A robot's plug box is a length of steel tube, 304.8 x 177.8 mm outside with a 6.35 wall, and needs a front rim that a socket panel can be screwed to. The panel is 6.35 thick and seals on a flat gasket squeezed to 1.6. Measured from the box's centre, its M6 x 16 screws stand at x = ±45 and ±135 on the lines y = ±100.9, and at y = ±45 on the lines x = ±164.4. The sockets and their cables pass through the rim from inside. Dust and splashes must stay out. 300 boxes are built a year.

The rim has to give the gasket a flat, unbroken land and the screws enough thread. I cut it by laser from 9.53 mm S235, which welds to the tube and stays flatter than thin sheet would. An M6 thread right through it is 1.6 diameters long, and the screws reach 16 - 6.35 - 1.6 = 8 mm in, so none stands out behind.

The opening is 292.1 x 165.1, the same as the tube's bore, so nothing narrows the way for the sockets. The outside is 348.8 x 221.8, 22 mm beyond the tube on every side. All twelve threads lie 12 mm outside the tube's wall. They can therefore be tapped through without opening a path into the box, and the ledge leaves room for a weld round the outside.

The part in FreeCAD (millimetres):

```python
"""Box rim."""

import FreeCAD as App
import Part
from FreeCAD import Vector


def oblong(x0, x1, y0, y1, r, t):
    """A plate of thickness t on the XY plane, with its upright edges rounded to r."""
    block = Part.makeBox(x1 - x0, y1 - y0, t, Vector(x0, y0, 0))
    return block.makeFillet(r, [e for e in block.Edges if e.BoundBox.ZLength > t / 2])


BOX_W = 304.8
BOX_H = 177.8
BOX_WALL = 6.35
BOX_RIM = 22
BOX_RIM_T = 9.53
BOX_INSIDE, PANEL_OUTLINE = ((-BOX_W / 2 - more, BOX_W / 2 + more, -BOX_H / 2 - more, BOX_H / 2 + more, 2 * BOX_WALL + more)
                             for more in (-BOX_WALL, BOX_RIM))
PANEL_SCREWS = [(x, side * (BOX_H / 2 + 12)) for x in (-135, -45, 45, 135) for side in (-1, 1)] + [(side * (BOX_W / 2 + 12), y) for y in (-45, 45) for side in (-1, 1)]

plate = oblong(*PANEL_OUTLINE, BOX_RIM_T).cut(oblong(*BOX_INSIDE, BOX_RIM_T))
cuts = [Part.makeCylinder(6 / 2, BOX_RIM_T, Vector(x, y, 0)) for x, y in PANEL_SCREWS]

result = plate.cut(cuts)
Part.show(result)
```
